The winch of a workshop press lifts the bed with 750 N on a 3 mm wire rope, and this part winds up 959 mm of it. It sits on a 15 mm shaft; along the shaft, from the housing's middle with rearward positive, it has room from a shim at -43.9 mm to the worm wheel's hub at +13 mm, is driven by a 6 mm cross pin at -32 mm, and partly passes through a notch from -20 to +15 mm, while the housing's wall is 45 mm from the shaft's axis. The rope falls to an anchor on the bed, 38 mm to the side of that axis and at -14 mm, which is 1,037 mm below it with the bed at its lowest. Rooms are damp, and 1,500 a year are needed.

The anchor's place sets the diameter. On a 72 mm rope bed the rope's centre runs 37.5 mm from the axis, within 0.5 mm of plumb. One turn takes 236 mm, so the lift needs 4.1 turns. Another 2.6 stay on at the lowest position and relieve the clamp. At 3.2 mm a turn these fit the 25 mm width in one layer.

The rope's end goes into a 3.5 mm hole near the rear flange, clamped by an M6 screw. The rope therefore winds forward, toward its anchor, as the bed rises. At the lowest point it is 13.6 mm off over 1,037 mm, or 0.75 degrees.

The flanges are 87 mm across, 1.5 mm clear of the housing. 750 N x 37.5 mm is 28 N m; in the 30 mm hub a 28 mm long pin bears at 1,310 N / (6 x 6.5 mm) = 34 MPa, easy for 6061-T6. The drum is turned from bar, cross-drilled and tumbled. Aluminium needs no coating here.

CAD program (build123d, mm):

```python
"""Drum."""

import math
from collections import namedtuple
from build123d import *

UP = (Align.CENTER, Align.CENTER, Align.MIN)
PX = (1, 0, 0)
NX = (-1, 0, 0)
PZ = (0, 0, 1)
Groove = namedtuple("Groove", "root width corner", defaults=[0])
CLEARANCE = {4: 4.5, 5: 5.5, 6: 6.6, 8: 9, 10: 11}  # ISO 273 holes for metric screws


def inch(size):
    """A size of inch stock, in mm."""
    return round(25.4 * size, 3)


THIN = 4.76
ROPE_D = 3
HOUSING_Y = inch(4)
BUSH_WALL, END_FLOAT = 1, 0.1
SHIM_T = 1
DRUM_D = 72
DRUM_FLANGE = 87
DRUM_FLANGE_T = 3
DRUM_Y0 = -18
DRUM_Y1 = 13
DRUM_MID = (DRUM_Y0 + DRUM_Y1) / 2
ROPE_HOLE_Y = DRUM_Y1 - 5
ROPE_HOLE_D, ROPE_HOLE_L, ROPE_SCREW_R = ROPE_D + 0.5, 20, DRUM_D / 2 - 11
ROPE_SCREW_SUNK = 15
DRUM_SHAFT_D = 15
HUB_D, HUB_END = 30, round(HOUSING_Y / 2 - THIN - BUSH_WALL - SHIM_T - END_FLOAT, 1)
DRUM_PIN_YS = [-32, 18]
DRUM_PIN_D = 6


def outline(corners, mode=Mode.ADD):
    """A polygon in the open sketch, whichever way round its corners are listed."""
    area = sum(a[0] * b[1] - b[0] * a[1] for a, b in zip(corners, [*corners[1:], corners[0]]))
    Polygon(*(corners if area > 0 else corners[::-1]), align=None, mode=mode)


def corners_at(sketch, places):
    return [v for v in sketch.vertices() if any(math.dist((v.X, v.Y), p) < 0.01 for p in places)]


def turned(steps):
    """The half section of a piece turned about z, from (diameter, z) corners; a third number is that corner's radius."""
    with BuildSketch(Plane.XZ, mode=Mode.PRIVATE) as section:
        outline([(d / 2, z) for d, z, *r in steps])
        for d, z, r in (corner for corner in steps if len(corner) == 3):
            fillet(corners_at(section, [(d / 2, z)]), r)
    return section.sketch


def cut_groove(groove, d, z, align=Align.MIN):
    """A square groove in that diameter of the open part; z is its lower flank, or what align says."""
    with BuildSketch(Plane.XZ, mode=Mode.PRIVATE) as section:
        with Locations((groove.root / 2, z)):
            Rectangle(abs(d - groove.root) / 2, groove.width, align=(Align.MIN if d > groove.root else Align.MAX, align))
        if groove.corner:
            fillet(section.vertices().group_by(Axis.X)[0 if d > groove.root else -1], groove.corner)
    revolve(section.sketch, Axis.Z, mode=Mode.SUBTRACT)


def drill(at, along, d, depth, point=True):
    """A drilled hole in the open part; without its point it is flat-bottomed."""
    with Locations(Plane(at, z_dir=along)):
        Cylinder(d / 2, depth, align=UP, mode=Mode.SUBTRACT)
        if point:
            with Locations((0, 0, depth)):
                Cone(d / 2, 0, 0.3 * d, align=UP, mode=Mode.SUBTRACT)


with BuildPart() as drum:
    revolve(turned([(DRUM_SHAFT_D, -HUB_END), (HUB_D, -HUB_END), (HUB_D, DRUM_Y0), (DRUM_FLANGE, DRUM_Y0), (DRUM_FLANGE, DRUM_Y1), (DRUM_SHAFT_D, DRUM_Y1)]), Axis.Z)
    cut_groove(Groove(DRUM_D, DRUM_Y1 - DRUM_Y0 - 2 * DRUM_FLANGE_T), DRUM_FLANGE, DRUM_MID, Align.CENTER)
    rims = drum.edges().filter_by(GeomType.CIRCLE).group_by(SortBy.RADIUS)
    chamfer([rims[1].sort_by(Axis.Z)[0], *rims[-1].sort_by(Axis.Z)[::3]], 0.5)
    drill((-HUB_D, 0, DRUM_PIN_YS[0]), PX, DRUM_PIN_D, 2 * HUB_D)
    drill((DRUM_D / 2, 0, ROPE_HOLE_Y), NX, ROPE_HOLE_D, ROPE_HOLE_L)  # takes the rope's end
    drill((ROPE_SCREW_R, 0, DRUM_Y0), PZ, 6, DRUM_Y1 - DRUM_Y0)  # M6, clamps it
    drill((ROPE_SCREW_R, 0, DRUM_Y0), PZ, CLEARANCE[6], ROPE_SCREW_SUNK)

result = drum.part
```
